- Job: line the hinge end of a drone's carbon arm tube, stiffen that end, and keep the cables off its cut edge as the arm folds.
- Tube: 40 mm outside, 36 mm bore. Datum: its end face.
- Inside the tube, the first rivet stands 23 mm from the datum; its blind head is 4.6 mm across.
- With the arm straight, the fixed half of the hinge faces the tube 6 mm beyond the datum.
- Through it pass two 4.2 mm leads and one 3 mm lead. They are drawn through with a 16 x 8 mm plug already fitted.
- The leads flex each time the arm folds through 135°, and up to 60 mm of their slack slides through the plug's mouth.
- Rain, dust, -20 to +40 °C.
- 4,000 a year.

The plug has to cover a sharp edge, support a thin tube and still let a 16 x 8 mm plug through. A flanged sleeve does all three. I mould it in glass-filled nylon, which is stiff and doesn't fray the leads where it is smooth and round.

- The flange is 3 mm thick and 39.8 mm across, so it covers the carbon edge without standing proud of the tube. It leaves 3 mm to the fixed hinge half.
- The sleeve reaches 20 mm in and ends just before the first rivet's blind head.
- Its bore is 30 mm. That leaves a wall of about 3 mm at the flange. The mouth, where the leads bend, is rounded to a 2.5 mm radius; the 3 mm flange has room for it. A flat 45° bevel of 1 mm would have two corners, on which the sliding leads can chafe. The slack slides over the bore's inner end too, so a 1 mm radius takes off the square corner there. It leaves 0.85 mm of the 1.85 mm end face flat.
- Outside it is 35.9 mm at the flange and tapers slightly inward. The taper frees it from the mould and leaves room for adhesive in the 36 mm bore.
- The mould parts in the flange, the widest place. In the bore its two cores meet where the mouth's round begins, 2.5 mm in. The leads bend there, so the mouth must be free of flash: any is trimmed off before the plug is fitted.

CAD program (CadQuery, mm):

```python
"""Tube plug. It stiffens the tube's end and keeps the cables off the carbon edge."""

import cadquery as cq

TUBE_D, TUBE_BORE = 40, 36
PLUG_FLANGE, PLUG_L, PLUG_BORE = 3, 20, 30
MOUTH_R, INNER_R = 2.5, 1                                     # rounds at the bore's two ends

r, bore = TUBE_BORE / 2 - 0.05, PLUG_BORE / 2
plug = (
    cq.Workplane("XZ")
    .polyline([
        (bore, -PLUG_FLANGE),
        (TUBE_D / 2 - 1, -PLUG_FLANGE),
        (TUBE_D / 2 - 0.1, 1 - PLUG_FLANGE),
        (TUBE_D / 2 - 0.1, 0),
        (r, 0),
        (r - 0.2, PLUG_L - 0.6),
        (r - 0.8, PLUG_L),
        (bore + 0.3, PLUG_L),
    ])
    .close()
    .revolve(360, (0, 0), (0, 1))
)
for end, radius in (("<Z", MOUTH_R), (">Z", INNER_R)):  # the leads slide over both: keep them free of flash
    plug = plug.faces(end).edges(cq.selectors.RadiusNthSelector(0)).fillet(radius)

result = plug
```
